Design the lower half of the gearbox that turns a floor robot's side brush. Datum: the motor's axis, and the tops of two chassis bosses at height 0. X runs toward the brush.

- Axes at x = 0, 14.5, 29 and 43.5. The three wheels have a tip diameter of 23.6.
- The gears at 14.5 and 29 run on 2 x 12 steel pins. The pins' upper ends sit in the cover, at heights 13.2 and 11.6. The gears' lower faces run at 5.4 and 2.
- The output gear's face is at 2. Its 7.05 mm shaft points down through a 10.6 mm hole in the chassis, whose upper edge is at -1.8. The hole's lower edge is at -4; a felt washer on the shaft, 14 x 7 x 3, bears there and keeps out hair and dust.
- The chassis bosses, for 2.9 mm screws, stand at (22, ±18).
- A flat cover with the motor closes the box at height 12.6. It is drawn after this part.

The brush turns at 140 rpm and may jam at 0.12 N m. Hair, dust and damp come from below. Both sides of the robot use it: 200,000 a year.

The case must hold three gear axes at their centres while the brush jams, which puts 0.12 / 0.0115 = 10.4 N on the output teeth. Glass-filled PBT keeps its size in damp air, where nylon would swell, and it moulds in one shot at this volume.

The outline is two 14 mm arcs joined by tangents. With walls of about 1.6 mm it leaves some 0.5 mm round the wheels. Walls are drafted by 0.6 degrees and the floor's inner edge is rounded.

Posts carry the gears 0.1 mm below their faces. The pin at 14.5 stands in a tall post. The one at 29 has only a low post, so its seat goes on into a small boss under the floor, for 2.3 mm of grip.

The output runs in a plain 7.2 mm bore, 5.9 mm long, formed by a sleeve that reaches down into the chassis hole. Two ears 2.5 mm thick take the chassis screws. Three lugs outside the wall take the cover's screws, clear of the gears.

CAD program (build123d, mm):

```python
"""Side gear case."""

import math
from build123d import *

LEFT, RIGHT = SIDES = 1, -1
DRAFT = 0.6  # degrees, on the walls, the tall post and the sleeve
THIN_WALL = 1.6
CLEAR = 3.2
SMALL_BOSS = 4.8
SMALL_PILOT = 1.75
WHEEL_STAGES = (0.5, 12, 46), (0.6, 13, 47), (0.8, 12, 45)
STAGE_AT = [sum(m * (a + b) / 2 for m, a, b in WHEEL_STAGES[:k]) for k in range(4)]
SIDE_STEP = STAGE_AT[1]
SIDE_L = 3 * SIDE_STEP
SIDE_R = 14
SIDE_DEPTH = 12.6
SIDE_GEAR_Z = 2
SIDE_RISE = 3.4
SIDE_PIN_Z = (1.2, -0.4)
SIDE_EARS, SIDE_LUGS = [(22, s * 18) for s in SIDES], [(0, 15.9), (0, -15.9), (SIDE_L + 15.9, 0)]


def polar(r, angle, about=(0, 0)):
    return about[0] + r * math.cos(math.radians(angle)), about[1] + r * math.sin(math.radians(angle))


def discs(d, *centres):
    with BuildSketch() as sketch:
        with Locations(*centres or [(0, 0)]):
            Circle(d / 2)
    return sketch.sketch


def link(a, ra, b, rb):
    """Two circles and the tangents between them."""
    way = math.degrees(math.atan2(b[1] - a[1], b[0] - a[0]))
    open_by = math.degrees(math.acos((ra - rb) / math.dist(a, b)))
    with BuildSketch() as sketch:
        with BuildLine():
            first = ThreePointArc(polar(ra, way + open_by, a), polar(ra, way + 180, a), polar(ra, way - open_by, a))
            second = ThreePointArc(polar(rb, way - open_by, b), polar(rb, way, b), polar(rb, way + open_by, b))
            Line(first @ 1, second @ 0)
            Line(second @ 1, first @ 0)
        make_face()
    return sketch.sketch


def grown(shape, by):
    with BuildSketch() as sketch:
        add(shape)
        offset(amount=by)
    return sketch.sketch


def blended(shape, r=2):
    """An outline with its inside corners rounded."""
    return grown(grown(shape, r), -r)


def eared(shape, centres, d=SMALL_BOSS):
    """An outline with a lug round each screw."""
    ears = []
    for at in centres:
        way = (shape.wire().closest_points(Vertex(*at, 0))[0] - Vector(*at)).normalized()
        ears.append(link(at, d / 2, tuple(Vector(*at) + way * 8)[:2], d / 2 + 3))
    return blended(shape + ears)


def prism(sketch, z0, z1, draft=DRAFT, on=Plane.XY):
    """A sketch extruded from z0 to z1 over a plane; it narrows toward z1 by the draft."""
    solids = []
    for face in sketch.faces():
        solid = extrude(face if face.normal_at().Z > 0 else -face, abs(z1 - z0), taper=draft, mode=Mode.PRIVATE).solid()
        solids.append(on.offset(z0).location * (solid if solid.center().Z * (z1 - z0) > 0 else solid.mirror(Plane.XY)))
    return Part(solids)


def pad(sketch, z0, z1, draft=DRAFT, on=Plane.XY):
    add(prism(sketch, z0, z1, draft, on).solids())


def pocket(sketch, z0, z1, draft=DRAFT, on=Plane.XY):
    add(prism(sketch, z0, z1, draft, on).solids(), mode=Mode.SUBTRACT)


def plate(sketch, z0, z1, on=Plane.XY):
    pad(sketch, z0, z1, 0, on)


def pierce(sketch, z0, z1, on=Plane.XY):
    pocket(sketch, z0, z1, 0, on)


def dished(sketch, z0, z1, r, draft=DRAFT):
    """A prism whose edges at z1 are rounded."""
    solid = prism(sketch, z0, z1, draft).solid()
    return solid.fillet(r, solid.faces().sort_by(Axis.Z, reverse=z1 < z0)[-1].edges())


def side_outline(by=0):
    return link((0, 0), SIDE_R + by, (SIDE_L, 0), SIDE_R + by)


pins = [(SIDE_STEP, 0), (2 * SIDE_STEP, 0)]
with BuildPart() as case:
    pad(eared(side_outline(), SIDE_LUGS), 0, SIDE_DEPTH)
    plate(link(SIDE_EARS[0], 3.8, SIDE_EARS[1], 3.8), 0, 2.5)
    add(dished(side_outline(-THIN_WALL), SIDE_DEPTH, THIN_WALL, THIN_WALL / 2), mode=Mode.SUBTRACT)
    pocket(discs(SMALL_PILOT, *SIDE_LUGS), SIDE_DEPTH, THIN_WALL, 0.5)
    pierce(discs(CLEAR, *SIDE_EARS), 0, 2.5)
    pad(discs(5, pins[0]), THIN_WALL, SIDE_GEAR_Z + SIDE_RISE - 0.1)
    plate(discs(5, pins[1]) + discs(10, (SIDE_L, 0)), THIN_WALL, SIDE_GEAR_Z - 0.1)
    plate(discs(5, pins[1]), 0, -1.6)
    for at, z in zip(pins, SIDE_PIN_Z):
        pierce(discs(1.99, at), SIDE_DEPTH, z)
    pad(discs(10.2, (SIDE_L, 0)), 0, -4)
    pierce(discs(7.2, (SIDE_L, 0)), -4, SIDE_GEAR_Z)

result = case.part
```
